- Holds a cargo drone's door shut. A finger turns it upward; 90° frees the door.
- Datum: the turning axis, at the door post's face. Heights are measured out from that face.
- It turns on a fixed bush 10 mm across. Above a height of 14 mm, a spring washer 18 mm across presses it to the post with 30 N.
- A keeper on the door reaches from 11 to 48 mm from the axis, with its top at height 7.6 mm. The latch must lap over it.
- The keeper's ledge, 24 to 44 mm out, has its upper face 7.5 mm below the axis. The shut latch rests on it.
- A ball plunger, 6 mm across and 7 mm long, must sit in the latch 32 mm out, facing the keeper. It pushes with 10 to 18 N.
- Gloves, rain, sun.
- 200 a year.

Hub, arm, finger grip and plunger seat are one piece, with overhangs on both sides. At 200 a year it is sintered from PA12 powder, which needs no mould.

The hub is 20 mm across and 14 mm high, with a 10.2 mm bore that turns freely on the bush once a 10.2 mm drill has cleared it: sintering can leave it about 0.3 mm tight, and the play is only 0.2 mm. The arm is 5 mm thick and starts at height 7.9 mm, so it passes 0.3 mm over the keeper. It is 15 mm wide: half of that is the 7.5 mm to the ledge, so the shut arm lies level. It reaches 62 mm out, 14 mm past the keeper, which leaves an end for a gloved finger. A 1.5 mm chamfer along the arm's lower edges helps it ride onto the keeper.

A 5 mm rib stiffens the arm and gives the finger a grip. It slopes down toward the hub to stay clear of the spring washer. An 11 mm boss takes the plunger in a 6.1 mm blind bore. The plunger is 0.1 mm loose there and would drop out, so it is glued in; a bore that comes out tight is reamed first.

The model, in build123d:

```python
"""Door latch. z = 0 lies on the post; the arm along +x laps over the keeper."""

from build123d import *

DOOR_T = 3
LEAF_T = 1.1
LATCH_L = 62
LATCH_W = 15
LATCH_HUB = 20
LATCH_H = 14
LATCH_T = 5
LATCH_RIB = 5
LATCH_BUSH_D = 10
KEEPER_T = 3.5
DETENT_R = 32
PLUNGER_D = 6
PLUNGER_L = 7
LOW = (Align.CENTER, Align.CENTER, Align.MIN)
DOOR_TOP = LEAF_T + DOOR_T
KEEPER_TOP = DOOR_TOP + KEEPER_T
LATCH_LAP = KEEPER_TOP + 0.3

with BuildPart() as latch:
    Cylinder(LATCH_HUB / 2, LATCH_H, align=LOW)
    with BuildSketch(Plane.XY.offset(LATCH_LAP)):
        with Locations((LATCH_L / 2 - LATCH_HUB / 2, 0)):
            SlotOverall(LATCH_L + LATCH_HUB, LATCH_W)
    extrude(amount=LATCH_T)
    chamfer(latch.faces().filter_by(Plane.XY).filter_by_position(Axis.Z, LATCH_LAP - 0.1, LATCH_LAP + 0.1).edges().filter_by(lambda e: e.center().X > LATCH_HUB), 1.5)  # rides up on the keeper
    with BuildSketch(Plane.XZ):  # the finger rib
        Polygon((LATCH_HUB / 2 - 2, LATCH_LAP + 1), (LATCH_L - 3, LATCH_LAP + 1), (LATCH_L - 8, LATCH_H + 3), (LATCH_HUB, LATCH_H + 3), (LATCH_HUB / 2 - 2, LATCH_H - 1), align=None)
    extrude(amount=LATCH_RIB / 2, both=True)
    with Locations((DETENT_R, 0, LATCH_LAP)):
        Cylinder(PLUNGER_D / 2 + 2.5, LATCH_H + 3 - LATCH_LAP, align=LOW)
        Cylinder(PLUNGER_D / 2 + 0.05, PLUNGER_L, align=LOW, mode=Mode.SUBTRACT)
    Hole(LATCH_BUSH_D / 2 + 0.1)

result = latch.part
```
